- Holds the gearmotor that drives a cart's two lift shafts by chains.
- Datum: x from the reducer's mounting face toward its output, y from its axis, z from the drive bed's top.
- Reducer: 115 mm diameter, axis at z = 65, pilot 80 mm and 4 mm high, four M10 threads on a 100 mm circle at 45°. Its output has a 30 mm shoulder.
- Two chains run across the output at x = 25 and 50, each 17 mm wide over its pins. A clip reaches to x = 62.5. Within y = ±70 they come no lower than z = 23.
- Bed: M8 threads at x = 76 and 98, y = ±48.
- The gearmotor has to shift 5 mm either way along y, to bring the two shafts into step.
- Load: 180 N m of torque reaction, and 12 kg of gearmotor.
- Keep below z = 135. 300 a year.

An upright face and a foot at right angles are what rolled angle already offers, so I saw 130 mm from 120 × 120 × 8 in S355. At 300 a year that avoids a weldment and its straightening.

The foot points the same way as the output and passes under the chains, and its screws sit beyond them, where a key can reach until the beam goes on. The torque pulls on the screws of one side with 180 / 0.096 = 1.9 kN, or 0.94 kN each. Their slots allow 6 mm either way.

The reducer's pilot seats in an 80 mm recess, 4.5 mm deep. The hole behind it is 66 mm, well clear of the output's shoulder.

The nearest chain pins pass at x = 16.5, which leaves 8.5 mm beside the 8 mm leg. Ordinary screw heads would fill that, so the four M10 screws are countersunk flush from the chain side.

The part in CadQuery (millimetres):

```python
"""Lift bracket."""

import math
import cadquery as cq

BELLY = -24
FLOOR_T = 4
FLOOR_TOP = BELLY + FLOOR_T
BED_T = 8
BED_TOP = FLOOR_TOP + BED_T
LIFT_Z = 53
LIFT_GEAR = dict(d=115, length=148.5, pilot=80, pcd=100, screw=10, shaft=25, reach=55, tap=10, motor=130, width=130, feet=96, z=LIFT_Z, y=0)
ANGLE_SIZE, ANGLE_T, FOOT_SCREWS, FOOT_SLOT = (120, 120), 8, (76, 98), 12  # EN 10056
PILOT_DEPTH, PILOT_LAND = 4.5, 7
CLEAR = {3: 3.4, 4: 4.5, 6: 6.6, 8: 9, 10: 11, 12: 13.5}
SUNK_HOLE = {3: 3.4, 4: 5.5, 6: 6.6, 8: 9, 10: 11, 12: 13.5}
SUNK_HEAD = 2.24
SIDES = (-1, 1)
CORNERS = [(sx, sy) for sy in SIDES for sx in SIDES]


def grid(across, along, middle=(0, 0)):
    return [(middle[0] + sx * across / 2, middle[1] + sy * along / 2) for sx, sy in CORNERS]


def bolt_square(pcd):
    return grid(pcd / math.sqrt(2), pcd / math.sqrt(2))


gear = LIFT_GEAR

(foot, high), middle = ANGLE_SIZE, gear["z"] - BED_TOP
bracket = (
    cq.Workplane("XZ")
    .polyline([(0, 0), (foot, 0), (foot, ANGLE_T), (ANGLE_T, ANGLE_T), (ANGLE_T, high), (0, high)])
    .close()
    .extrude(gear["width"] / 2, both=True)
)

# pilot bore, with a lead-in
bracket = (
    bracket.copyWorkplane(cq.Workplane("ZY", origin=(0, 0, middle)))
    .cboreHole(gear["pilot"] - 2 * PILOT_LAND, gear["pilot"], PILOT_DEPTH)
    .faces("<X")
    .edges("%CIRCLE")
    .chamfer(0.5)
)

# holes for ISO 10642 screws
bracket = (
    bracket.copyWorkplane(cq.Workplane("YZ", origin=(ANGLE_T, 0, middle)))
    .pushPoints(bolt_square(gear["pcd"]))
    .cskHole(SUNK_HOLE[gear["screw"]], SUNK_HEAD * gear["screw"], 90)
)

# foot slots
bracket = (
    bracket.copyWorkplane(cq.Workplane("XY"))
    .pushPoints([(x, s * gear["feet"] / 2) for x in FOOT_SCREWS for s in SIDES])
    .slot2D(FOOT_SLOT + CLEAR[8], CLEAR[8], 90)
    .cutBlind(ANGLE_T)
)

result = bracket
```
